- Carries one driven wheel of a rail cart and takes torque from a coupling at its inboard end.
- All distances run from the wheel's middle.
- Wheel: 45 mm bore, 90 mm wide, pressed on, key 14 x 9 x 70.
- Two bearings of 40 mm bore, 23 mm wide, start 62 mm out on either side; circlips hold them.
- Outboard, a separate seal sleeve fits between the bearing and a shaft step 45.5 mm out.
- Inboard, a 50 mm seal runs at 50 to 58 mm and a 35 mm seal at 100 to 107 mm.
- Coupling hub: 28 mm bore, 35 mm long, from 118 to 153 mm inboard, and solid beyond that. It is split, laid on the shaft from the side and clamped. It must be able to shift 4 mm either way. Key 8 x 7 x 25.
- Wheel load 6.4 kN plus 1.3 kN of side thrust at 125 mm radius; peak torque 135 N m at 30 rpm. 40 a year.

The diameters step down from a 50 mm collar both ways, so every part but the split hub slides on from its own end. The collar is 17 mm long and does three jobs: the wheel stops against it, the inboard bearing stops against it, and the seal runs on it. For that last job it is induction hardened and ground. So is the 35 mm neck, on which the second inboard seal runs.

One bearing takes 6.4/2 + 1.3 x 125/147 = 4.3 kN. At 73.5 mm that makes 316 N m, or 42 MPa beside the wheel's keyway. At the 28 mm end, 135 N m gives 34 MPa in torsion. C45 turned from bar covers both, with the keyways milled and all seats ground between centres.

The coupling seat runs from 114 to 149 mm, offset from the hub's nominal place. The hub can therefore move 4 mm outboard before it meets the shoulder and its solid end meets the shaft's tip. Shifted 4 mm the other way, it still grips 27 mm of shaft.

The part in CadQuery (millimetres):

```python
"""Short drive shaft. The origin is the wheel's middle and Z points outboard; the cart's centre line lies BEAM_X inboard of it."""

import cadquery as cq

WHEEL_W = 90
BEAM_X = 343
BEARING_BORE = 40
BEARING_W = 23
BEARING_AT = 62
COLLAR_D = 50
NECK_D = 35
CLIP_D = 37.5
CLIP_GROOVE = 1.85
SEAT_D = 45
WHEEL_PRESS = 0.04
RING_PRESS = 0.015
SLIP = 0.03
SHAFT_END, DRIVE_D = 91, 28
WHEEL_KEY = (14, 9, 70, 5.5)
HUB_KEY = (8, 7, 25, 4)
HUB_L = 35
COUPLING_SPAN = 200
HUB_X = 10
HUB_FLOAT = 4  # the hub on the short shaft can be clamped so far to either side of its place
HUB_AT = {1: HUB_X, -1: COUPLING_SPAN - HUB_X}  # from the centre line to each hub's clamp


def outline(*points):
    """Half section of a round piece, from (radius, height) corners, ready to revolve about Z."""
    return cq.Workplane("XZ").polyline(points).close()


def ring(bore, outside, length):
    return cq.Workplane("XY").circle(outside / 2).circle(bore / 2).extrude(length)


def key_floor(d, key):
    return d / 2 - key[3]


def key_seat(d, key, z):
    """Where a key lies on its shaft: X along the shaft, Z out of the keyway's floor."""
    return cq.Plane(origin=(key_floor(d, key), 0, z), xDir=(0, 0, 1), normal=(1, 0, 0))


JOURNAL_R, CLIP_AT = (BEARING_BORE + RING_PRESS) / 2, BEARING_AT + BEARING_W
SEAT_RADIUS, SEAT_STOP = (SEAT_D + WHEEL_PRESS) / 2, WHEEL_W / 2 + 0.5  # the seat stands out of the wheel, whose width so has no part in the bearing's place
DRIVE_R = (DRIVE_D - SLIP) / 2
OUTER_END = [(JOURNAL_R - 1, SHAFT_END), (JOURNAL_R, SHAFT_END - 1), (JOURNAL_R, SEAT_STOP), (SEAT_RADIUS - 0.5, SEAT_STOP), (SEAT_RADIUS, SEAT_STOP - 2), (SEAT_RADIUS, -WHEEL_W / 2), (COLLAR_D / 2, -WHEEL_W / 2)]
INNER_END = [(JOURNAL_R - 1, -SHAFT_END), (JOURNAL_R, 1 - SHAFT_END), (JOURNAL_R, -BEARING_AT), (COLLAR_D / 2 - 0.6, -BEARING_AT), (COLLAR_D / 2, 1.5 - BEARING_AT)]


def stub(end, neck):
    """The end that reaches into the coupling's hub; its tip and its shoulder lie so far from the cart's centre line."""
    end, neck = end - BEAM_X, neck - BEAM_X
    return [(DRIVE_R - 1, end), (DRIVE_R, end + 1), (DRIVE_R, neck), (NECK_D / 2 - 0.6, neck), (NECK_D / 2, neck + 1.5), (NECK_D / 2, -SHAFT_END)]


SHORT_STUB = stub(HUB_AT[-1] + HUB_FLOAT, HUB_AT[-1] + HUB_L + HUB_FLOAT)
HUB_KEYWAY = {sx: (DRIVE_D, HUB_KEY, HUB_AT[sx] + shift + HUB_L / 2 - BEAM_X) for sx, shift in ((1, 0), (-1, HUB_FLOAT))}
IDLE_KEYWAYS = [(SEAT_D, WHEEL_KEY, 0)]
SHORT_KEYWAYS = IDLE_KEYWAYS + [HUB_KEYWAY[-1]]
inner_end = SHORT_STUB + INNER_END
keyways = SHORT_KEYWAYS

part = outline((0, inner_end[0][1]), *inner_end, *OUTER_END[::-1], (0, SHAFT_END)).revolve(360, (0, 0, 0), (0, 1, 0))
for z in (CLIP_AT, -CLIP_AT - CLIP_GROOVE):
    part = part.cut(ring(CLIP_D, COLLAR_D, CLIP_GROOVE).translate((0, 0, z)))
for d, key, z in keyways:
    part = part.cut(cq.Workplane(key_seat(d, key, z)).slot2D(key[2], key[0]).extrude(key[1]))

result = part
```
